This gear takes up to 400 N m from a planetary gearbox and passes it to an equal gear 90 mm away: 30 teeth, module 3, 20 degrees, 26 mm wide. The gearbox shaft must see torque only. From the gearbox's mounting face, its splined shaft (JIS D 2001, 30 x 22 x 1.25) reaches from 2 to 26 mm, and the mating teeth lie from 17 to 43 mm. Two ball bearings are available. One, 40 x 68 x 9, sits in a plate from 3.2 mm; the plate's floor behind it has a 62 mm bore. The other, 35 x 62 x 14, sits on a fixed stub from 29 to 43 mm. The gear turns in grease at up to 57 rpm, often in short jogs under full torque. Build 600 a year.

The tooth force is 400 / 0.045 / cos 20° = 9.5 kN. To keep it off the gearbox, the gear itself must be held on both sides of the load. A 40 mm hub carries the first bearing. The second fits inside the rim, in a 14 mm deep seat, which costs no length. The teeth's middle lies 6 mm from the stub bearing and 22 from the other, so they take about 7.5 and 2 kN.

The rim between that seat and the tooth roots is still 10 mm thick. A 46 mm shoulder stops the hub's bearing and passes through the plate's floor.

The spline is broached through the hub and slides on the shaft, so the gearbox plugs in and out. About 22 mm of it engages. I take 42CrMo4: turned, broached, then hobbed, with induction-hardened teeth and ground bearing seats.

The part in CadQuery (millimetres):

```python
"""Motor gear. Runs in a ball bearing on its hub and another inside its rim, so the gearbox, which plugs into its spline, carries torque alone.
z = 0 is the near side of the teeth, 17 mm from the gearbox's mounting face (MOTOR_X); +z points away from the gearbox."""

import math
import cadquery as cq

LEAD_IN = 0.5
MODULE, BACKLASH, PRESSURE_ANGLE, ROOT_R = 3, 0.1, 20, 1.1
TRANSFER_TEETH = 30
SHIM_ROOM = 0.5
MOTOR_X = 112
TAIL_BEARING = (25, 62, 18.25, 15, 17, 35.4, 54.8)
TAIL_SEAT_DEPTH = 11.5
TAIL_SETBACK = TAIL_BEARING[2] - TAIL_BEARING[4]  # in the taper bearing beside the equal gear: from the back of its outer ring to the small face of its inner ring
SEAT_PRESS = 0.03
SPLINE_TEETH, SPLINE_MODULE, SPLINE_SHIFT = 22, 1.25, 0.8  # JIS D 2001 involute spline 30 x 22 x 1.25, a sliding fit
SPLINE_HUB = (27.5, 30.1)
TRANSFER_W, TRANSFER_HUBS = 26, ((35, 5 + TAIL_SETBACK), (35, 4))  # width of both gears; diameter and length of the equal gear's two hubs, the one toward the gearbox first
INNER_BEARING_X = MOTOR_X + TAIL_SEAT_DEPTH  # back of that taper bearing's outer ring
TRANSFER_X = INNER_BEARING_X - TAIL_SETBACK + SHIM_ROOM + TRANSFER_HUBS[0][1]
PILOT_L = 3
HUB_BEARING, STUB_BEARING = (40, 68, 9), (35, 62, 14)  # ISO 15 sizes 16008 and 6007: they take the motor gear's tooth force, 9.5 kN at most
RING_FLOAT = 0.2
RING_SHOULDER = 3
HUB_PRESS = 0.015
STUB_RELIEF = (54, 1)
HUB_X = MOTOR_X + PILOT_L + RING_FLOAT


def polar(radius, degrees):
    return cq.Vector(radius * math.cos(math.radians(degrees)), radius * math.sin(math.radians(degrees)), 0)


def toothed(teeth, module, shift, play, root, tip):
    """Involute teeth, one of them on +x, thinner by their play; root and tip are radii."""
    pitch, angle = module * teeth / 2, math.radians(PRESSURE_ANGLE)
    base, thickness = pitch * math.cos(angle), module * (math.pi / 2 + 2 * shift * math.tan(angle)) - play
    involute = lambda r: math.sqrt((r / base) ** 2 - 1) - math.acos(base / r)
    half = lambda r: math.degrees(thickness / (2 * pitch) + involute(pitch) - involute(r))
    start = max(base, root)
    foot = half(start) + math.degrees(min(start - root, ROOT_R) / root)
    radii = [start + (tip - start) * f for f in (0, 0.1, 0.3, 0.6, 1)]
    origin, axis = cq.Vector(0, 0, 0), cq.Vector(0, 0, 1)
    tooth = []
    for side in (-1, 1):
        tooth.append(cq.Edge.makeSpline([polar(r, side * half(r)) for r in radii]))
        if base > root:
            tooth.append(cq.Edge.makeTangentArc(polar(base, side * half(base)), polar(-1, side * half(base)), polar(root, side * foot)))
    tooth.append(cq.Edge.makeCircle(tip, origin, axis, -half(tip), half(tip)))
    tooth.append(cq.Edge.makeCircle(root, origin, axis, foot, 360 / teeth - foot))
    return cq.Wire.assembleEdges([edge.rotate(origin, axis, 360 * k / teeth) for k in range(teeth) for edge in tooth])


def gear_outline(teeth, shift=0):
    return toothed(teeth, MODULE, shift, BACKLASH, MODULE * (teeth / 2 + shift - 1.25), MODULE * (teeth / 2 + shift + 1))


def spline_outline():
    """The hole for the spline in a hub."""
    least, greatest = SPLINE_HUB
    outline = toothed(SPLINE_TEETH, SPLINE_MODULE, SPLINE_SHIFT, 0, least / 2, greatest / 2)
    return outline.rotate(cq.Vector(0, 0, 0), cq.Vector(0, 0, 1), 180 / SPLINE_TEETH)


hub, seat, (relief, relief_h) = HUB_BEARING[0] + HUB_PRESS, STUB_BEARING[1] - SEAT_PRESS, STUB_RELIEF
gear = (
    cq.Workplane("XY")
    .add(gear_outline(TRANSFER_TEETH))
    .toPending()
    .extrude(TRANSFER_W)
    .union(cq.Workplane("XY").circle(HUB_BEARING[0] / 2 + RING_SHOULDER).extrude(-(TRANSFER_X - HUB_X - HUB_BEARING[2])))
    .union(cq.Workplane("XY").circle(hub / 2).extrude(-(TRANSFER_X - HUB_X)))  # m5
    .faces("<Z").edges().chamfer(LEAD_IN)
)
gear = (
    gear.faces(">Z").workplane(origin=(0, 0, 0))
    .cboreHole(SPLINE_HUB[0], seat, STUB_BEARING[2])
    .cut(cq.Workplane("XY", origin=(0, 0, TRANSFER_W)).circle(relief / 2).extrude(-(STUB_BEARING[2] + relief_h)))
)
gear = gear.faces(">Z").edges(cq.selectors.NearestToPointSelector((0, 0, TRANSFER_W))).chamfer(LEAD_IN)
gear = gear.faces("<Z").edges(cq.selectors.RadiusNthSelector(0)).chamfer(2 * LEAD_IN)
for length in (TRANSFER_W, -TRANSFER_W):
    gear = gear.cut(cq.Workplane("XY").add(spline_outline()).toPending().extrude(length))

result = gear
```
